Two toothed belts drive a robot's wrist, and the same pulley is wanted at both ends of each. The belts are HTD 5M, 9 mm wide; one is 710 mm long on centres of 310 mm, the other 575 mm on 242.5 mm. All four shafts are 8 mm, with a 3 mm key whose top is 5.2 mm from the axis. Measured from the belt's middle plane there is 9 mm of room to either side, with two exceptions on the inner side: on one shaft a reducer's case ends 6 mm away, and on another a spacer ends at 5 mm and must touch the pulley. Torque peaks at 1 N·m and speed at 3,600 rpm, in a dry closed space. That makes 1,600 pulleys a year.

Belt length less twice the centre distance leaves 90 mm for the two half turns, in both drives. That is 18 teeth of 5 mm.

Each pulley has one flange only, 32 mm across and 2.5 mm thick. With the two pulleys of a belt fitted opposite ways round, the belt is held from both sides. The plain end lies 5 mm from the belt's middle, where it meets the spacer or clears the reducer by 1 mm, and the toothed width of 10 mm leaves the belt 1 mm.

At 1 N·m the belt pulls only 70 N, so aluminium is enough, and it keeps the inertia low. The blank is turned, the grooves are milled and the keyway broached. An M3 set screw enters through the floor of a groove and bears on the key. With a 5 mm screw it ends below that floor, clear of the belt. Anodising hardens the teeth against wear. Sharp corners where the grooves meet the rim would cut into the roots of the belt's teeth, so both edges of every groove are rounded to 0.4 mm; that leaves 0.7 mm of rim between grooves.

CAD program (build123d, mm):

```python
"""Wrist pulley. z = 0 is the flange's outer face; the belt's middle plane lies at z = 7.5."""

import math
from typing import NamedTuple
from build123d import *

LEAD_IN = 0.5
PITCH = {3: 0.5, 4: 0.7, 5: 0.8, 6: 1, 8: 1.25, 10: 1.5, 12: 1.75}
KEYS = {6: (2, 1), 8: (3, 1.4), 14: (5, 2.3), 16: (5, 2.3), 19: (6, 2.8), 38: (6, 1.6)}  # DIN 6885: width, depth in the hub; shafts of 8 have a key of 3, that of 38 a low one
BELT_PITCH = 5
BELT_LINE = 0.57
PULLEY_WIDE, PULLEY_FLANGE, GROOVE_WIDE, GROOVE_DEEP = 10, 2.5, 3.2, 2.1
GROOVE_EDGE = 0.4  # rounds both edges of a groove, to spare the roots of the belt's teeth
PULLEYS = {"wrist": (18, 8), "J4 motor": (22, 14), "J4": (36, 38)}  # teeth, bore


class Side(NamedTuple):
    """Where a tool or a screw comes from. Places on it are (u, v) in its plane, at a level along its axis."""
    plane: Plane
    axis: Vector
    sign: int

    @property
    def out(self):
        return self.axis * self.sign

    def point(self, u, v, level):
        return self.plane.from_local_coords((u, v, 0)) + self.axis * level

    def at(self, u, v, level, turn=0):
        return Plane(self.point(u, v, level), x_dir=self.plane.x_dir, z_dir=self.out).location * Rot(0, 0, turn)


TOP, BOTTOM = (Side(Plane.XY, Vector(0, 0, 1), s) for s in (1, -1))
FRONT, REAR = (Side(Plane.YZ, Vector(1, 0, 0), s) for s in (1, -1))


def tangents(circles, inset=0):
    """The straight runs of an outline, each as its two ends."""
    rounds = [(Vector(u, v), r - inset) for u, v, r in circles]
    runs = []
    for (a, ra), (b, rb) in zip(rounds, rounds[1:] + rounds[:1]):
        turn = math.atan2((b - a).Y, (b - a).X) - math.acos((ra - rb) / (b - a).length)
        normal = Vector(math.cos(turn), math.sin(turn))
        runs.append((a + normal * ra, b + normal * rb))
    return runs


def outline(circles, inset=0):
    if len(circles) == 1:
        u, v, r = circles[0]
        return Face(Wire.make_circle(r - inset, Plane((u, v, 0))))
    runs, edges = tangents(circles, inset), []
    for (a, b), (c, _) in zip(runs, runs[1:] + runs[:1]):
        edges += [Edge.make_line(a, b), Edge.make_tangent_arc(b, b - a, c)]
    return Face(Wire(edges))


def spun(profile, side=TOP, u=0, v=0):
    """A solid of revolution from (radius, level) or (radius, level, corner radius)."""
    face = Face(Wire.make_polygon([(p[0], 0, p[1] * side.sign) for p in profile]))
    for r, level, corner in (p for p in profile if len(p) == 3):
        face = face.fillet_2d(corner, [face.vertices().sort_by_distance((r, 0, level * side.sign))[0]])
    return Solid.revolve(face, 360, Axis.Z).moved(side.at(u, v, 0))


def block(x0, x1, y0, y1, z0, z1):
    return Solid.make_box(x1 - x0, y1 - y0, z1 - z0, Plane((x0, y0, z0)))


class Hole(NamedTuple):
    """Drilled from a level; a tapped hole is drawn at its thread's major diameter."""
    side: Side
    level: float
    spots: list
    d: float
    depth: float
    kind: str = "drill"  # or tap, ream
    through: bool = True
    over: float = 0  # metal that stands above the level
    countersink: float = 0
    point: float = 140  # the drill's angle
    beyond: float = 1  # how much deeper the drill goes than a reamer

    @property
    def drill(self):
        return {"drill": self.d, "tap": round(self.d - PITCH.get(self.d, 0) + 0.01, 1), "ream": self.d - 0.2}[self.kind]

    @property
    def drilled(self):
        """How deep the drill's full diameter goes."""
        return self.depth + {"drill": 0, "tap": 2 * PITCH.get(self.d, 0), "ream": self.beyond}[self.kind]

    def solids(self):
        r, core, top = self.d / 2, self.drill / 2, self.over + 0.5
        mouth = [(self.countersink / 2 + top, top), (r, r - self.countersink / 2)] if self.countersink else [(r, top)]
        end = [(r, -self.depth - 0.3), (0, -self.depth - 0.3)] if self.through else [(r, -self.depth), (core, -self.depth), (core, -self.drilled), (0, -self.drilled - core / math.tan(math.radians(self.point / 2)))]
        tool = spun(list(dict.fromkeys([(0, top), *mouth, *end])))
        return [tool.moved(self.side.at(u, v, self.level)) for u, v in self.spots]

    def threads(self):
        return [{"male": False, "d": self.d, "pitch": PITCH[self.d], "from": list(self.side.point(u, v, self.level)),
                 "to": list(self.side.point(u, v, self.level - self.side.sign * self.depth))} for u, v in self.spots if self.kind == "tap"]


def machined(cuts):
    """Takes features off the part that is being built."""
    if cuts:
        add([solid for cut in cuts for solid in cut.solids()], mode=Mode.SUBTRACT)


class Turned(NamedTuple):
    """Steps (diameter, to z) along z from a start, outside and inside; outer edges are chamfered."""
    start: float
    outside: list
    inside: list = ()
    chamfer: float = LEAD_IN

    def steps(self, which):
        ends = [self.start, *(z for _, z in which)]
        return [(d / 2, a, b) for (d, _), a, b in zip(which, ends, ends[1:])]

    def chains(self):
        """The outside's points (r, z) from the start on, and the inside's on the way back."""
        inside = self.steps(self.inside or [(0, self.outside[-1][1])])
        sharp = [p for r, a, b in self.steps(self.outside) for p in ((r, a), (r, b))] + [p for r, a, b in inside[::-1] for p in ((r, b), (r, a))]
        chains = [], []
        for k, (p, q, n) in enumerate(zip(sharp[-1:] + sharp[:-1], sharp, sharp[1:] + sharp[:1])):
            points, before, after = chains[k >= 2 * len(self.outside)], Vector(*p) - Vector(*q), Vector(*n) - Vector(*q)
            if q[0] and after.cross(before).Z > 0:
                c = min(self.chamfer, before.length / 3, after.length / 3)
                points += [(q[0] + w.X * c, q[1] + w.Y * c) for w in (before.normalized(), after.normalized())]
            else:
                points.append(q)
        return chains

    def face(self):
        return Face(Wire.make_polygon([(r, 0, z) for chain in self.chains() for r, z in chain]))


def pulley_radius(kind):
    return PULLEYS[kind][0] * BELT_PITCH / (2 * math.pi) - BELT_LINE


def keyway(shaft, start, end):
    wide, deep = KEYS[shaft]
    return block(0, shaft / 2 + deep, -wide / 2, wide / 2, start, end)


def set_screw_hole(bore, outside, z):
    return Hole(FRONT, outside, [(0, z)], 3, outside - bore / 2 - KEYS[bore][1] + 0.4, "tap")


PULLEY_LONG, PULLEY_SCREW_Z = PULLEY_FLANGE + PULLEY_WIDE, PULLEY_FLANGE + PULLEY_WIDE / 2


def pulley_blank(kind):
    across = round(2 * pulley_radius(kind), 2)
    return Turned(0, [(round(across + 4), PULLEY_FLANGE), (across, PULLEY_LONG)], [(PULLEYS[kind][1], PULLEY_LONG)], 0.3)


def pulley_groove(kind):
    """Hollow corners, whose radius is negative, round its edges into the rim."""
    floor = pulley_radius(kind) - GROOVE_DEEP + GROOVE_WIDE / 2
    rim = pulley_blank(kind).outside[1][0] / 2 + 0.002  # a hair above the metal, for a clean cut
    mouth = GROOVE_WIDE / 2 + GROOVE_EDGE + 0.01  # the groove's walls lean by the last term
    at_rim = lambda v, r: (math.sqrt((rim + r) ** 2 - v ** 2), v, r)
    return [(floor, 0, GROOVE_WIDE / 2), at_rim(-mouth, -GROOVE_EDGE), at_rim(-mouth - 0.2, 0.1),
            (floor + 3, 0, GROOVE_WIDE / 2 + 0.4), at_rim(mouth + 0.2, 0.1), at_rim(mouth, -GROOVE_EDGE)]


def pulley_jig(kind):
    return [set_screw_hole(PULLEYS[kind][1], pulley_radius(kind) - GROOVE_DEEP, PULLEY_SCREW_Z)._replace(over=GROOVE_DEEP)]


kind = "wrist"

with BuildPart() as wheel:
    revolve(pulley_blank(kind).face(), Axis.Z)
    with BuildSketch(Plane.XY.offset(PULLEY_FLANGE)):
        with PolarLocations(0, PULLEYS[kind][0]):
            add(outline(pulley_groove(kind)))
    extrude(amount=PULLEY_WIDE, mode=Mode.SUBTRACT)
    add(keyway(PULLEYS[kind][1], 0, PULLEY_LONG), mode=Mode.SUBTRACT)
    machined(pulley_jig(kind))

result = wheel.part
```
